An inflatable silicone gripper finger is held in a nylon socket by an anchor inside its root. Design that anchor. Datum: the flat roof of the socket's pocket, on the screw's axis, depths downward in mm.
- An M3 screw comes down the axis to depth 6.1 and draws the anchor up until it stops on the roof. It is tightened to 0.15 N m, and the anchor mustn't turn.
- A Ø7 air space opens above the roof; air must pass through to the finger below.
- The pocket is 9.4 square, its corners rounded to Ø11.4, and 2.8 deep.
- At depth 2.8 the socket presses on a rubber ledge, 2.8 thick when free. Clamp it to 2.2 from below, with about 110 N. It is also the finger's air seal, at 1.2 bar at most, and takes the finger's rated moment, 0.095 N m.
- The anchor goes in through the ledge's 9.6 square opening, which stretches, into a Ø16.4 groove. Round the ledge, down to depth 4.9, the socket's four sides stand just under 10 from the axis, and the finger's root mustn't slip out between them and the anchor.
- Food area, wiped daily. Yearly need: 1,800.

The anchor is round apart from its key, so it is turned from stainless steel 304 bar, which stands the daily wiping; the key's flats are then milled and the air holes drilled.

The post is 8.5 mm across, so its rim lands on the roof just outside the 7 mm air space. That stop, with the foot's face 5.0 mm below it, fixes the ledge at 2.2 mm once the screw is tight.

The key is a collar turned to 11 mm with four flats at 9 mm, which leaves 0.2 mm a side in the pocket. The foot is 17 mm across and stretches its 16.4 mm groove slightly. Below its rim it tapers to 9.2 mm, a lead-in that opens the rubber throat as it is pressed through.

Three 1.5 mm holes on a 5.5 mm circle stay within the air space and clear of the M3 thread.

The model, in build123d:

```python
"""Root insert. Origin on top of the post, which stops on the pocket's roof.

Sizes named _TOP, _RIM and _END count down from the finger's lip, 1.1 above the origin.
"""

from build123d import *

LEDGE_END = 6.4
LEDGE_SQUEEZE = 0.3  # from each side, a fifth in all: 110 N and 1 MPa on the seal, which stays shut at 1.8 bar and twice the rated moment
POST_D, POST_TOP = 8.5, 1.1
KEY_W, KEY_D, KEY_TOP = 9, 11, 2.1  # across its flats and its turned corners
FOOT_D, FOOT_TIP_D, FOOT_R = 17, 9.2, 0.4  # its rim comes within 1.5 of the socket's four sides, too near for the root to slip past
FOOT_TOP, FOOT_RIM, FOOT_END = LEDGE_END - LEDGE_SQUEEZE, 7.1, 10.4
AIR_HOLES, AIR_HOLE_D, AIR_HOLE_PCD = 3, 1.5, 5.5
POST_BREAK = 0.2
POST_R = 0.4
THREAD_LEAD = 0.2
M3 = 3
DOWN = (Align.CENTER, Align.CENTER, Align.MAX)


def station(s):
    """The level plane s under the origin."""
    return Plane.XY.offset(-s)


def foot(top, d):
    """The insert's foot, with z = 0 at the finger's lip: a rim of diameter d from top down, and a lead-in cone; all edges are round."""
    with BuildPart(mode=Mode.PRIVATE) as part:
        with BuildSketch(Plane.XZ) as profile:
            Polygon((0, -top), (0, -FOOT_END), (FOOT_TIP_D / 2, -FOOT_END), (d / 2, -FOOT_RIM), (d / 2, -top), align=None)
            fillet(profile.vertices().filter_by(lambda v: v.X > 0), FOOT_R)
        revolve(axis=Axis.Z)
    return part.part


with BuildPart() as insert:
    with Locations((0, 0, POST_TOP)):
        add(foot(FOOT_TOP, FOOT_D))
    with Locations(station(KEY_TOP - POST_TOP)):
        Cylinder(KEY_D / 2, FOOT_TOP - KEY_TOP, align=DOWN)
    Cylinder(POST_D / 2, KEY_TOP - POST_TOP, align=DOWN)
    rims = insert.edges().filter_by(GeomType.CIRCLE)
    chamfer([rims.sort_by_distance((d / 2, 0, POST_TOP - s))[0] for d, s in ((POST_D, POST_TOP), (KEY_D, KEY_TOP))], POST_BREAK)
    rims = insert.edges().filter_by(GeomType.CIRCLE)
    fillet([rims.sort_by_distance((d / 2, 0, POST_TOP - s))[0] for d, s in ((POST_D, KEY_TOP), (KEY_D, FOOT_TOP))], POST_R)
    # The key's four flats
    with BuildSketch():
        Circle(FOOT_D)
        Rectangle(KEY_W, KEY_W, mode=Mode.SUBTRACT)
    extrude(amount=POST_TOP - FOOT_TOP, mode=Mode.SUBTRACT)
    CounterSinkHole(M3 / 2, M3 / 2 + THREAD_LEAD, counter_sink_angle=90)
    with PolarLocations(AIR_HOLE_PCD / 2, AIR_HOLES):
        Hole(AIR_HOLE_D / 2)

result = insert.part
```
